Design the floor of a clear dry-storage chamber; it also houses a dryer with fins at −9 °C, above mains parts. Datum: x from the centreline, y from the cabinet's front, z from the steel deck, which has screws at x ±125, y 60 and 240, and an opening from x −78 to 64, y 96 to 272. Chamber walls stand at z 7, outer faces x ±148, y 20.2 to 297. A 40 mm square cold block and M4 screws at y ±26 enter sideways at y 150, z −45, to a cold sink 66 wide, 50 high, with fin tips at x −19.6. The heat sink's face is at x 20, its screws at y ±22, z ±33 from the block's centre. Melt drips through 3 mm felt below the fin tips, above a tray rim at z −110. A guard screws on at x −33.6, y 102.5 and 197.5; an M10 probe, sealed by an O-ring under the floor, passes at x −100, y 80, where the deck has a 26 mm hole; fan leads leave at z −11. Keep 250 ml spills out of the dryer. Yearly need: 1,000.

The floor must seal, drain and carry the dryer in one piece, so it is injection-moulded. Flame-retardant ABS suits the mains parts below. Walls are 3 mm.

A well 72 × 84 mm holds the cold sink and ends in a 30° funnel. The drain slot, 2.2 mm wide, squeezes the 3 mm felt so that little air can pass. Its spout ends 6 mm above the tray's rim.

The well's rim stands 5 mm above the floor as a kerb. About 70,000 mm² of floor × 5 mm holds 0.35 litre. This stops only what spreads over the floor: a spill from the shelves above can fall through the guard's air slots into the well. The guard's designer is therefore asked for a removable hood: a roof of 100 × 126 mm, 20 mm above the guard and 10 mm past its edges all round, with a rim turned down by 5 mm. A spill then runs off outside the kerb, where 250 ml stands 3.6 mm deep. A wall under the roof, between the fan's slots and those where the air leaves, keeps dried air from being drawn straight back in. Until the guard has this hood, bottles on the shelves must stand in a tray that holds 250 ml.

Four bosses carry the heat sink away from the cold wall. They and the block's window lie sideways, so the mould needs a slide; a shallow wedge under the floor gives that slide draft. Above the floor, the kerb's outer face leans inward by 0.5°, which leaves 2.9 mm of wall at the rim; if the well's outer draft ran on up through the kerb, it would make an undercut of 0.04 mm for the mould's upper half. The deck screws' bosses rise 5 mm above the floor, so their 10 mm pilots end blind and cannot leak. The hole for the fan leads is drilled afterwards.

CAD program (CadQuery, mm):

```python
"""Floor. x and y are the brief's; z counts from the table under the cabinet's feet, so the deck lies at 133."""

import math
import cadquery as cq

DEPTH = 300
BASE_H = 126
FOOT_H = 7
DECK_Z = FOOT_H + BASE_H
WALL = 3
DRAFT = 0.5
DOOR_T = 14
DOOR_GAP = 3.2
FRONT_Y = DOOR_T + DOOR_GAP
PANEL_T, PANEL_X = 5, 143
OUTER_X = PANEL_X + PANEL_T
FLOOR_Z = 140
PANEL_Y = FRONT_Y + WALL
PANEL_L = DEPTH - WALL - PANEL_Y
FLOOR_SCREWS = [(x, y) for x in (-125, 125) for y in (60, 240)]
FLOOR_HOLE, MOULDED_PILOT = 10, (1.2, 1.1)
SINK_X, DRYER_Y, DRYER_Z = 20, 150, 88
STACK = cq.Plane(origin=(SINK_X, DRYER_Y, DRYER_Z), xDir=(0, 0, 1), normal=(-1, 0, 0))
PELTIER = 40
PELTIER_T = 4.6
BLOCK_H = 16
COLD_BASE = 5
COLD_FIN_H = 15
POCKET_DEEP = 1
BLOCK_Z = PELTIER_T - POCKET_DEEP
COLD_Z = BLOCK_Z + BLOCK_H
SEAL_GAP = 2
WALL_Z = COLD_Z - SEAL_GAP - WALL
CLAMP_Y = 26
CLAMPS = [(0, -CLAMP_Y), (0, CLAMP_Y)]
MOUNTS = [(x, y) for x in (-33, 33) for y in (-22, 22)]
WELL_W, WELL_L, KERB_Z, FUNNEL_Z, FUNNEL, SPOUT_D, SPOUT_Z = 72, 84, FLOOR_Z + 5, 36, 30, 10, 29
WELL_X = SINK_X - WALL_Z - WALL - WELL_W / 2
DRAIN_X = SINK_X - COLD_Z - COLD_BASE - COLD_FIN_H  # under the tips of the cold fins
WICK_W = 6
WICK_L = 11
WICK_GAP = 2.2
GROMMET_Z, GROMMET_HOLE, SLIDE_W = 122, 6, 64
GUARD_SCREWS = [(WELL_X, DRYER_Y + s * 47.5) for s in (-1, 1)]
PROBE = (-100, 80)
PROBE_HOLE = 10.5


def level(z):
    """A horizontal workplane at a height."""
    return cq.Workplane("XY", origin=(0, 0, z))


def cones(plane, points, r1, r2, height):
    """Cones that stand on the points of a workplane."""
    cone = cq.Solid.makeCone(r1, r2, height)
    return plane.pushPoints(points).eachpoint(lambda loc: cone.moved(loc), True)


def well(wall, rim=KERB_Z):
    """The room of the dryer's well up to a rim, grown by a wall: drafted sides over a funnel."""
    grow, tip = wall + (rim - DRYER_Z) * math.tan(math.radians(DRAFT)), FUNNEL_Z - wall / math.cos(math.radians(FUNNEL))
    outline = cq.Sketch().rect(WELL_W + 2 * grow, WELL_L + 2 * grow).vertices().fillet(4 + grow)
    top = cq.Plane(origin=(WELL_X, DRYER_Y, rim), xDir=(1, 0, 0), normal=(0, 0, -1))
    room = cq.Workplane(top).placeSketch(outline).extrude(rim - SPOUT_Z, taper=DRAFT)
    funnel_r = 1 + (KERB_Z - tip) / math.tan(math.radians(FUNNEL))
    return room.intersect(cones(level(tip), [(DRAIN_X, DRYER_Y)], 1, funnel_r, KERB_Z - tip))


def floor_moulding():
    """The chamber's floor with the dryer's well, whose rim stands up as a kerb against spills."""
    floor = cq.Workplane("XY", origin=(0, PANEL_Y, FLOOR_Z - WALL)).box(
        2 * OUTER_X, PANEL_L, WALL, centered=(True, False, False)
    )
    slide = (  # draft for the mould's slide
        cq.Workplane("XZ", origin=(0, DRYER_Y, FLOOR_Z - WALL))
        .polyline([(0, 0), (0, -1.5), (OUTER_X, 0)])
        .close()
        .extrude(SLIDE_W / 2, both=True)
    )
    # above the floor the draft turns, so that the kerb leaves the mould's upper half
    grow = WALL + (FLOOR_Z - DRYER_Z) * math.tan(math.radians(DRAFT))
    outline = cq.Sketch().rect(WELL_W + 2 * grow, WELL_L + 2 * grow).vertices().fillet(4 + grow)
    kerb = (
        cq.Workplane("XY", origin=(WELL_X, DRYER_Y, FLOOR_Z))
        .placeSketch(outline)
        .extrude(KERB_Z - FLOOR_Z, taper=DRAFT)
    )
    floor = floor.union(slide).union(well(WALL, FLOOR_Z)).union(kerb)
    floor = floor.union(
        cones(level(SPOUT_Z), [(DRAIN_X, DRYER_Y)], SPOUT_D / 2, SPOUT_D / 2 + 0.2, FUNNEL_Z - SPOUT_Z)
    )

    # bosses that carry the heat sink
    floor = floor.union(cones(cq.Workplane(STACK), MOUNTS, 3.2, 3.5, WALL_Z + 1))
    floor = floor.cut(cones(cq.Workplane(STACK), MOUNTS, *MOULDED_PILOT, WALL_Z - 2))

    floor = floor.union(cones(level(FLOOR_Z - WALL), GUARD_SCREWS, 3.5, 3.3, KERB_Z - FLOOR_Z + WALL))
    floor = floor.union(cones(level(FLOOR_Z - WALL - 4), GUARD_SCREWS, 3.4, 3.5, 4))
    floor = floor.cut(cones(level(KERB_Z - FLOOR_HOLE), GUARD_SCREWS, *MOULDED_PILOT[::-1], FLOOR_HOLE))
    floor = floor.cut(well(0))

    # the cold block and its screws pass through the wall
    window = cq.Sketch().rect(PELTIER + 1.5, PELTIER + 1.5).vertices().fillet(1)
    cold_wall = cq.Workplane(STACK).workplane(offset=WALL_Z - 1)
    floor = floor.cut(cold_wall.placeSketch(window).extrude(WALL + 2, taper=2 * DRAFT))
    clamp_r = 2.5 - (WALL + 2) * math.tan(math.radians(2 * DRAFT))
    floor = floor.cut(cones(cold_wall, CLAMPS, 2.5, clamp_r, WALL + 2))

    # the drain squeezes the wick
    wick = (
        cq.Workplane("XY", origin=(DRAIN_X, DRYER_Y, SPOUT_Z))
        .rect(WICK_W, WICK_GAP)
        .extrude(WICK_L, taper=-DRAFT)
    )
    floor = floor.cut(wick)

    floor = floor.union(cones(level(DECK_Z), FLOOR_SCREWS, 3.4, 3.5, FLOOR_Z - DECK_Z))
    floor = floor.union(cones(level(FLOOR_Z), FLOOR_SCREWS, 3.5, 3.3, 5))
    floor = floor.cut(cones(level(DECK_Z), FLOOR_SCREWS, *MOULDED_PILOT, FLOOR_HOLE))

    probe = level(FLOOR_Z - WALL).pushPoints([PROBE]).circle(PROBE_HOLE / 2).extrude(WALL)
    return floor.cut(probe)


GROMMET_X = WELL_X - WELL_W / 2 - WALL - (GROMMET_Z - DRYER_Z) * math.tan(math.radians(DRAFT))

grommet = (
    cq.Workplane("YZ", origin=(GROMMET_X, DRYER_Y, GROMMET_Z))
    .circle(GROMMET_HOLE / 2)
    .extrude(WALL + 1, both=True)
)

result = floor_moulding().cut(grommet)
```
